Datum: the front face, with x 0 on the centre plane and z 0 on the axle line; mm.
- Encloses two change gearboxes side by side and carries the rear ends of their shafts.
- Shafts at x ±20: upper at z 31.5 in 16 × 8 bushes, lower at z 0 in 12 × 8 bushes. All bushes start 48.5 behind the front face and take about 300 N each.
- Gears up to 39 across on all four shafts, reaching 47 back. A shift fork moves between them on a 6 mm rail at x 0, z −15.
- A motor plate in front and a wiring case behind, both sealed. The plate's bosses round the upper shafts, of radius 18.5 and joined in the middle up to z 40, reach 9.5 into the housing. The rear joint is at 57.5; the case's outline is 100 wide, z −26.5 to 66.5.
- Four M5 screws pass through at x ±43, z −19.5 and 53. Two 4 mm dowels to the plate: x ±34, z −21.5.
- Leads with plugs need a 14 mm way at x 0, z 53.5, apart from the grease.
- Sewage outside. 120 a year.

The shafts' rear bushes must line up with seats in the plate ahead. I therefore mill cavity, bush seats, rail seat and dowel holes from the front in one holding, in 6061, and anodise the piece.

- **Cavity:** two upright slots of radius 21, joined in the middle for the fork and, up to z 42, for the plate's bosses. The gears clear the wall by 1.5.
- **Floor:** 9 thick, with the bush and rail seats bored right through it. They open into the sealed case behind.
- **Outline** follows the wiring case, so both end gaskets get full faces. The side walls are 9 thick at the cavity's widest, and the lower wall is 5.5.
- **Gallery:** a 14 bore over the gears, from end to end. The wall to the cavity is 1.7 at its thinnest, which is enough because it only keeps grease off the leads.
- **Screws** pass through 5.5 holes in the corners, so the housing needs no threads.

The model, in build123d:

```python
"""Gear housing. y runs to the rear from the crawler's middle axle; the front face is at y 239."""

from math import radians, tan
from build123d import *

X = Vector(1, 0, 0)
Y = Vector(0, 1, 0)
SIDES = (1, -1)
CLEAR = {2: 2.4, 2.5: 2.9, 3: 3.4, 4: 4.5, 5: 5.5, 6: 6.6, 8: 9.0}
LEAD = 0.5  # lead-in of bores and shaft ends
TIGHT = 0.015
GASKET = 0.5
TAIL = 228.5
BELLY = -26.5
SHAFT_X = 20
BOX_MODULE = 1
SMALL_TEETH = 26
LARGE_TEETH = 37
MOTOR_Z = BOX_MODULE * (SMALL_TEETH + LARGE_TEETH) / 2
WAIST_Z = MOTOR_Z / 2
PLATE_FROM = TAIL
PLATE_T = 10
PLATE_TO = PLATE_FROM + PLATE_T
LAY_BUSH = (14, 16, 8)
TAIL_BUSH = (10, 12, 8)
RAIL = (6, 60)
RAIL_Z = -15
BOX_DOWELS = [(s * 34, -21.5) for s in SIDES]
GALLERY_Z, GALLERY_D = 53.5, 14
LID_HALF, LID_Z, LID_TOP, LID_BEVEL = 40, 66.5, 75.5, 7.5
BOX_FROM, BOX_FLOOR, BOX_TO, CAVITY_R = PLATE_TO + GASKET, 287.5, 296.5, 21
CASE_HALF = 50
CASE_TOP = LID_Z
CASE_R = 7
CASE_SCREWS = [(s * 43, z) for s in SIDES for z in (-19.5, 53)]


def at(point, out, across=None):
    """A place whose z axis points along out."""
    return Location(Plane(origin=point, x_dir=across, z_dir=out))


def end_plane(y):
    """Sketches on it are drawn in x and z, and extrude toward -y."""
    return Plane(origin=(0, y, 0), x_dir=X, z_dir=-Y)


def outline(*corners):
    """A face through corners (u, v) or (u, v, radius)."""
    face = Face(Wire.make_polygon([c[:2] for c in corners]))
    for u, v, radius in (c for c in corners if len(c) == 3):
        face = face.fillet_2d(radius, [face.vertices().sort_by_distance((u, v, 0))[0]])
    return face if face.normal_at().Z > 0 else -face


def mirrored(*half):
    """A face that is symmetric about u = 0, from the corners of its right half."""
    return outline(*half, *[(-c[0], *c[1:]) for c in reversed(half)])


def sink(spots, out, line):
    """Cuts a round hole of the line (radius, depth) at each spot of a face that looks along out."""
    section = Plane.XZ * outline((0, 0), *[(r, -depth) for r, depth in line], *[(0, -line[-1][1])] * bool(line[-1][0]))
    with Locations(*[at(spot, out) for spot in spots]):
        add(Solid.revolve(section, 360, Axis.Z), mode=Mode.SUBTRACT)


def point(d, depth):
    """The end of a blind hole, as a 140 degree drill leaves it."""
    return [(d / 2, depth), (0, depth + d / 2 * tan(radians(20)))]


def drilled(spots, out, d, depth, blind=False):
    sink(spots, out, [(d / 2, 0), *(point(d, depth) if blind else [(d / 2, depth)])])


def reamed(spots, out, d, depth):
    """A blind dowel hole with its lead-in."""
    r = (d - TIGHT) / 2
    sink(spots, out, [(d / 2 + 0.3, 0), (r, 0.3 + TIGHT / 2), (r, depth), (d / 2 - 0.1, depth), *point(d - 0.2, depth + 1)])


def seat(spots, out, *bores):
    """A stepped bore (diameter, depth), ... with a lead-in."""
    line, top = [(bores[0][0] / 2 + LEAD, 0)], LEAD
    for d, depth in bores:
        line, top = line + [(d / 2, top), (d / 2, depth)], depth
    sink(spots, out, line)


RAIL_SEAT = RAIL[0] + 0.02
MOTORS, SHAFTS = [[(s * SHAFT_X, z) for s in SIDES] for z in (MOTOR_Z, 0)]
SLANT = LID_HALF + LID_TOP - LID_BEVEL  # x + z along the bevel that cover, plate, housing and case share


def case_face():
    return mirrored((CASE_HALF, BELLY, CASE_R), (CASE_HALF, SLANT - CASE_HALF, 3), (SLANT - CASE_TOP, CASE_TOP, 3))


length = BOX_TO - BOX_FROM
with BuildPart() as housing:
    extrude(end_plane(BOX_FROM) * case_face(), length, dir=Y)
    with BuildSketch(end_plane(BOX_FLOOR)):
        with Locations(*[(s * SHAFT_X, WAIST_Z) for s in SIDES]):
            SlotCenterToCenter(MOTOR_Z, 2 * CAVITY_R, rotation=90)
        add(mirrored((SHAFT_X, -CAVITY_R), (SHAFT_X, MOTOR_Z + CAVITY_R / 2)))
    extrude(amount=length, mode=Mode.SUBTRACT)
    for bush, spots in ((LAY_BUSH, MOTORS), (TAIL_BUSH, SHAFTS)):
        seat([(x, BOX_FLOOR, z) for x, z in spots], -Y, (bush[1] - TIGHT, BOX_TO - BOX_FLOOR))
    seat([(0, BOX_FLOOR, RAIL_Z)], -Y, (RAIL_SEAT, BOX_TO - BOX_FLOOR))
    # The leads pass the gears in a closed gallery
    for d, spots in ((GALLERY_D, [(0, GALLERY_Z)]), (CLEAR[5], CASE_SCREWS)):
        drilled([(x, BOX_FROM, z) for x, z in spots], -Y, d, length)
    reamed([(x, BOX_FROM, z) for x, z in BOX_DOWELS], -Y, 4, 7)

result = housing.part
```
